The top cover closes a bench shaker and carries its control panel. Datum: orbit centre at bench level, y rearward. The housing below is 193 mm wide at z 131; its edge falls to z 65 in front, with an inner lip 1.4 thick, 1.8 high. Its cups pass six 4.2 mm tapping screws upward at (±77, -118.5, 76), (±83.5, -48.5, 120), (±83.5, 82.5, 120). The platform's 106 x 78 neck rises through the deck within a hanging skirt, 129 x 101 inside, 133 x 105 outside, rim at z 135.5; both circle by 1.5 mm. The panel slopes 52° about (0, -127.5, 103). From there, across and upslope: display 65 x 38 at (1, 9), four 9.5 mm keys from (-45.5, -25) to (16.9, -25), 7 mm encoder bush at (48.5, -20), five-screw board 11 mm behind, its screws at (-35, -31), (6.5, -31), (57, -31), (±55, 26). A printed film 0.25 thick and 75 high, 145 wide at the top and 139 at the bottom, both these edges bowed 1.5 downward, lies on the panel, over a display pane 75 x 46 x 0.75 at (0, 9). The chassis' rear wall ends at z 122, its inner face at y 101; back it at x ±54 against the push of the mains plug. Keep drips out. 2,000 yearly.

Two jobs shape this cover: shedding water round a moving platform, and holding a sloping panel. I mould it in PC-ABS V0 with 3 mm walls; most of the deck's dished floor has 2.5.

The deck is dished 2.5 mm, which puts its floor 2 mm under the skirt's rim. Round the 116 x 90 opening a collar rises 4.5 mm, so it overlaps the rim by 2.5 mm in height. At the end of the orbit 2 mm of air remains between them.

A step inside the rim takes the housing's lip with 0.2 mm of play. Six bosses reach down to the cups, with 3.3 mm pilots for the screws.

Display, key and encoder openings and the board's five pilot holes stand square to the slope, across the mould's pull. At 2,000 a year I mill them afterwards from behind rather than build slides. The panel bosses have their upper sides leaned with the pull, so they release. A shallow recess takes the panel's printed film, and a rebate under it the pane that shuts the display's opening.

Keys and encoder need seals of their own: the bare holes would leave 0.15 mm open round each key and 0.5 mm round the encoder's bush, with the board right behind. Over the bush I fit a closed-cell foam ring 7 x 12 x 1, squeezed into the 0.5 mm between the encoder's case and the panel. Of the keys' designer I ask four solid 9.5 mm keys in silicone, without flanges, on a common 0.3 mm web that is cut out round the two screw bosses between them. They reach 0.6 mm behind the panel's flat back and so end 0.4 mm short of the switches, lest tolerances hold one pressed. The web is glued to that back round each hole from 13 mm across outward, with an alkoxy-curing silicone, which spares PC-ABS. Inside the glue 1.75 mm of web stays free all round each key and gives way by 0.7 mm, for this play and the switch's 0.3 mm stroke.

The part in build123d (millimetres):

```python
"""Top cover. z = 0 is the bench, and the orbit's centre lies at y = 23.5, so the brief's y is 23.5 less than here.
The panel's openings and pilot holes stand square to it, across the mould's pull, and are milled."""

from functools import cache
from math import cos, radians, sin, tan
from build123d import *

WIDTH, FRONT, REAR, HEM_Z, DECK_Z = 200, -131, 133, 5, 136
WALL, DRAFT, FRONT_DRAFT, CORNER_R, BOW_R = 3, 1.5, 0.7, 26, 1000
NOSE_Y, NOSE_R = -35, 320  # ahead of here the sides curve in
SLOPE, KNEE_Z, KNEE_BLEND = 52, 69.5, 3.5
SEAM_Z, SEAM_CURVE = 131, [(-39, 131), (-78, 96), (-135, 63)]
AXIS_Y = 23.5  # middle of the orbit
DISH, DISH_R, DISH_DEPTH = (166, 170), 20, 2.5
OPENING, COLLAR_H, COLLAR_T = (116, 90), 4.5, 1.7  # under the skirt
LIP_T, LIP_H, LIP_PLAY = 1.4, 2, 0.2  # the housing's lip stands inside the cover's rim all round
POST_X, CUP_Z, TAP_PILOT = 83.5, 120, 3.3
CUPS = [(s * x, y, z) for x, y, z in ((77, -95, 76), (POST_X, -25, CUP_Z), (POST_X, 106, CUP_Z)) for s in (-1, 1)]
STAYS = [(s * 54, 118) for s in (-1, 1)]  # back the rear wall when the mains plug is pushed in
KNEE_Y = FRONT + (KNEE_Z - HEM_Z) * tan(radians(FRONT_DRAFT))
UP, OUT = Vector(0, cos(radians(SLOPE)), sin(radians(SLOPE))), Vector(0, -sin(radians(SLOPE)), cos(radians(SLOPE)))
PANEL = Plane(Vector(0, KNEE_Y, KNEE_Z) + UP * 42.5, x_dir=(1, 0, 0), z_dir=OUT)
PANEL_R = BOW_R / sin(radians(SLOPE))
OVERLAY_TOP = 145
OVERLAY_BOTTOM = 139
OVERLAY_H = 75
OVERLAY_SAG = 1.5
RECESS = 1
LCD_AT = (1, 9)
PANE, PANE_T = (75, 46), 0.75  # bonded in a rebate under the overlay, it shuts the display's opening
KEY_PITCH = 20.8
KEYS = [(-45.5 + i * KEY_PITCH, -25) for i in range(4)]
KNOB_AT = (48.5, -20)
PANEL_BOARD = (134, 72)
PANEL_SEAT = -5  # flat back: the keys' silicone web is glued to it, and the encoder's foam ring presses on it
PANEL_BOARD_Z = -11
LCD_OPENING, KEY_HOLE, KNOB_HOLE, PANEL_PILOT = (66.4, 39.4), 9.8, 8, (1.75, 7)
PANEL_SCREWS = [(-35, -31), (6.5, -31), (57, -31), (-55, 26), (55, 26)]  # from behind, into bosses
BACK_Z = 122
UPWARD = (Align.CENTER, Align.CENTER, Align.MIN)


def level(z):
    return Plane.XY.offset(z)


def pad(size, radius, z, height, taper=0, at=(0, 0)):
    """A rounded rectangle at z, drawn up (or down) with draft."""
    with BuildPart() as part:
        with BuildSketch(level(z)), Locations(at):
            RectangleRounded(*size[:2], radius)
        extrude(amount=height, taper=taper)
    return part.part


def grown(size, by):
    return size[0] + 2 * by, size[1] + 2 * by


def outline(z, inset):
    """Plan of the casing at height z. Above the knee the bowed front lies back along the slope."""
    lean = (z - HEM_Z) * tan(radians(DRAFT)) + inset
    rise = z - KNEE_Z + inset / 3
    rise = max(rise, 0) if abs(rise) >= KNEE_BLEND else (rise + KNEE_BLEND) ** 2 / (4 * KNEE_BLEND)
    front = FRONT + inset + (z - HEM_Z - rise) * tan(radians(FRONT_DRAFT)) + rise / tan(radians(SLOPE))
    half, rear = WIDTH / 2 - lean, REAR - lean
    x = half - (NOSE_Y - front) ** 2 / (2 * NOSE_R)
    y = front + x**2 / (2 * BOW_R)
    with BuildSketch(level(z)) as plan:
        with BuildLine():
            Polyline((-half, NOSE_Y), (-half, rear), (half, rear), (half, NOSE_Y))
            for s in (-1, 1):
                TangentArc((s * half, NOSE_Y), (s * x, y), tangent=(0, -1))
            ThreePointArc((x, y), (0, front), (-x, y))
        make_face()
        fillet([v for v in plan.vertices() if abs(v.Y - NOSE_Y) > 1], CORNER_R - lean)
    return plan.sketch


@cache
def casing(inset=0):
    """The body of housing and cover, or with an inset the room inside it."""
    knee = KNEE_Z - inset / 3
    with BuildPart() as body:
        loft([outline(z, inset) for z in (HEM_Z - inset, knee - KNEE_BLEND)], ruled=True)
        loft([outline(z, inset) for z in (knee - KNEE_BLEND, knee, knee + KNEE_BLEND)])
        loft([outline(z, inset) for z in (knee + KNEE_BLEND, DECK_Z - inset)], ruled=True)
    return body.part


def below_seam(reach=200):
    with BuildPart() as part:
        with BuildSketch(Plane.YZ):
            with BuildLine():
                ThreePointArc(*SEAM_CURVE)
                Polyline(SEAM_CURVE[2], (-reach, SEAM_CURVE[2][1]), (-reach, HEM_Z - 1), (reach, HEM_Z - 1), (reach, SEAM_Z), SEAM_CURVE[0])
            make_face()
        extrude(amount=reach, both=True)
    return part.part


def within_lip(inset, rise):
    """All that lies inset inside the casing, up to rise over the seam."""
    return casing(inset) & Pos(0, -rise, rise) * below_seam()


def panel_bow(depth):
    """All that lies more than depth behind the bowed panel."""
    with BuildPart() as part:
        with BuildSketch(Plane.XZ):
            with BuildLine():
                arc = RadiusArc((-WIDTH / 2, -depth - WIDTH**2 / 8 / PANEL_R), (WIDTH / 2, -depth - WIDTH**2 / 8 / PANEL_R), PANEL_R)
                Polyline(arc @ 1, (WIDTH / 2, -300), (-WIDTH / 2, -300), arc @ 0)
            make_face()
        extrude(amount=60, both=True)
    return part.part


def overlay_outline(margin=0):
    top, bottom, y = OVERLAY_TOP / 2 + margin, OVERLAY_BOTTOM / 2 + margin, OVERLAY_H / 2 + margin
    with BuildSketch() as sketch:
        with BuildLine():
            ThreePointArc((-bottom, -y), (0, -y - OVERLAY_SAG), (bottom, -y))
            Line((bottom, -y), (top, y))
            ThreePointArc((top, y), (0, y - OVERLAY_SAG), (-top, y))
            Line((-top, y), (-bottom, -y))
        make_face()
        fillet(sketch.vertices(), 3 + margin)
    return sketch.sketch


def panel_recess(sketch, depth):
    with BuildPart() as recess:
        extrude(sketch, amount=6, both=True)
        add(panel_bow(depth), mode=Mode.SUBTRACT)
        floor = recess.faces().sort_by(Axis.Z)[0]
        add(Solid.extrude(floor, (0, 4.2, 3)))  # its upper wall leans with the mould's pull
    return PANEL * recess.part


def panel_boss():
    """Its upper side leans with the mould's pull."""
    with BuildPart() as boss:
        with BuildSketch(level(PANEL_BOARD_Z)):
            Circle(2.2)
        with BuildSketch(level(-3.5)), Locations((0, 5)):
            SlotCenterToCenter(10, 4.55, rotation=90)
        loft()
    return boss.part


def cup_posts(radius, taper, inset):
    """From the cups' floors up to inset under the cover's skin."""
    with BuildPart() as posts:
        for x, y, z in CUPS:
            with BuildSketch(level(z)), Locations((x, y)):
                Circle(radius)
            extrude(amount=DECK_Z - z, taper=taper)
        add(casing(inset), mode=Mode.INTERSECT)
    return posts.part


@cache
def cover_moulding():
    dish_z, middle = DECK_Z - DISH_DEPTH, (0, AXIS_Y)
    with BuildPart() as room:
        add(casing(WALL))
        add(within_lip(WALL - LIP_T - LIP_PLAY, LIP_H))
        add(pad(grown(DISH, 1.5), DISH_R + 1.5, dish_z - WALL, 5, -20, middle), mode=Mode.SUBTRACT)
        add(PANEL * pad((PANEL_BOARD[0] - 10, PANEL_BOARD[1] - 3), 3, PANEL_SEAT, 2.5, -55), mode=Mode.SUBTRACT)  # flat seat behind the panel
    with BuildPart() as cover:
        add(casing())
        fillet(cover.edges().group_by(Axis.Z)[-1], 1)
        add(below_seam(), mode=Mode.SUBTRACT)
        add(room.part, mode=Mode.SUBTRACT)
        add(cup_posts(4.4, -0.6, 2))
        add(cup_posts(TAP_PILOT / 2, 0.6, 4), mode=Mode.SUBTRACT)
        for at in STAYS:
            for z, size in ((DECK_Z - 2, (2.2, 12.4)), (BACK_Z - 2, (1.9, 12)), (BACK_Z - 6, (1.8, 7))):
                with BuildSketch(level(z)), Locations(at):
                    Rectangle(*size)
            loft(ruled=True)
        add(pad(grown(DISH, -1), DISH_R - 1, dish_z, 4, -20, middle), mode=Mode.SUBTRACT)
        add(pad(grown(OPENING, COLLAR_T), 7 + COLLAR_T, dish_z, COLLAR_H, 1, middle))
        add(pad(OPENING, 7, dish_z + COLLAR_H, -10, -1, middle), mode=Mode.SUBTRACT)
        add(panel_recess(overlay_outline(0.3), RECESS), mode=Mode.SUBTRACT)
        add(panel_recess(pane_flat(0.3), RECESS + PANE_T), mode=Mode.SUBTRACT)
        with Locations(PANEL), Locations(PANEL_SCREWS):
            add(panel_boss())
    return cover.part


def pane_flat(margin=0):
    with BuildSketch() as flat:
        with Locations((0, LCD_AT[1])):
            RectangleRounded(*grown(PANE, margin), 2 + margin)
    return flat.sketch


with BuildPart() as cover:
    add(cover_moulding())
    with BuildSketch(PANEL):
        with Locations(LCD_AT):
            RectangleRounded(*LCD_OPENING, 2)
        for places, d in ((KEYS, KEY_HOLE), ([KNOB_AT], KNOB_HOLE)):
            with Locations(places):
                Circle(d / 2)
    extrude(amount=PANEL_SEAT - 1, mode=Mode.SUBTRACT)
    with Locations(PANEL.offset(PANEL_BOARD_Z)), Locations(PANEL_SCREWS):
        Cylinder(PANEL_PILOT[0] / 2, PANEL_PILOT[1], align=UPWARD, mode=Mode.SUBTRACT)

result = cover.part
```
